Design the battery door of a toy's remote control, 100,000 a year. Toy rules apply: it opens only with a tool, and no small part may come loose. Take the bay's middle line as zero across, and the handset's outer face as zero depth. The bay is 50 mm wide and runs from -21 to 8.6 mm lengthwise. Round it is a recess 1.3 mm wider on every side and 1.6 mm deep. At the 8.6 mm end, two slots 6 mm wide, 13 mm to each side, cut 0.8 mm into the recess's edge, right through the handset's wall, and lead on under that wall, which is 1.75 mm thick there. At the other end, on the middle line at -17.2 mm, a boss ends 3.6 mm deep. In it is an M2 threaded insert, 7.7 mm deep, below a 4.3 mm pocket. Two AAA cells lie across the bay, their nearest line 1.8 mm below the outer face, and the door keeps them in.

The cells leave 1.8 mm, so the door is a flat ABS plate 1.6 mm thick that fills the recess flush, with 0.15 mm of gap round its edge.

One end hooks in and the other is screwed, so a single screw is enough. Two tabs, 5.4 mm wide and 1.3 mm thick, reach 2.1 mm past the recess's edge. The slots take 0.8 mm of that, so 1.3 mm lies under the handset's wall. The door is tilted in, tabs first, and swung shut.

At the screw the plate alone would be too thin to sink a head in. A 7 mm boss on the inside adds 2 mm and comes to rest on the handset's own boss. The head sits 2 mm deep in a 4.8 mm well, with 1.6 mm of plastic under it.

The screw is a captive M2 with a waisted shank. A retaining washer under the door, in the pocket above the insert, keeps it from falling out when the door is off.

The model, in CadQuery:

```python
"""Handset door. Its outer face lies at z = -14 and faces down; z is zero at the handset's seam, and depth into the handset runs along +z."""

import math
import cadquery as cq

WALL = 1.8
RIB_DRAFT = 0.6
WELL_D = 4.8
DOOR_LEDGE, DOOR_GAP, DOOR_T, DOOR_CUP = 1.3, 0.15, 1.6, 2
DOOR_TABS = (-13, 13)
HANDSET_SEAM = 14
AAA_BAY = (-25, 25, -21, 8.6)
AAA_SCREWS = [(0, -17.2)]
DOOR_SCREW_D = 2


def tan(degrees):
    return math.tan(math.radians(degrees))


bay = AAA_BAY
screws = AAA_SCREWS
face = -HANDSET_SEAM
ledge = face + DOOR_T
grow = DOOR_LEDGE - DOOR_GAP

outline = (
    cq.Sketch()
    .rect(bay[1] - bay[0] + 2 * grow, bay[3] - bay[2] + 2 * grow)
    .vertices()
    .fillet(2)
)
door = (
    cq.Workplane("XY", origin=((bay[0] + bay[1]) / 2, (bay[2] + bay[3]) / 2, ledge))
    .placeSketch(outline)
    .extrude(-DOOR_T, taper=RIB_DRAFT)
)

post_h = DOOR_CUP + 1
posts = (
    cq.Workplane("XY", origin=(0, 0, ledge - 1))
    .pushPoints(screws)
    .circle(7 / 2 + post_h * tan(RIB_DRAFT))
    .extrude(post_h, taper=RIB_DRAFT)
)
door = door.union(posts)

tab_top = ledge + 1.5
for root, reach in ((ledge, grow), (face + WALL, 3.4)):
    tabs = (
        cq.Workplane("XY", origin=(0, bay[3] - 0.7, root))
        .pushPoints([(u, 0) for u in DOOR_TABS])
        .box(2 * 2.7, reach + 0.7, tab_top - root, centered=(True, False, False))
    )
    door = door.union(tabs)

seat = face + DOOR_CUP
for u, v in screws:
    well = (
        cq.Workplane("XZ", origin=(u, v, 0))
        .polyline([
            (0, face - 1),
            (WELL_D / 2, face - 1),
            ((WELL_D - 0.1) / 2, seat),
            ((DOOR_SCREW_D + 0.3) / 2, seat),
            ((DOOR_SCREW_D + 0.3) / 2, seat + 3),
            (0, seat + 3),
        ])
        .close()
        .revolve(360, (0, 0, 0), (0, 1, 0))
    )
    door = door.cut(well)

result = door
```
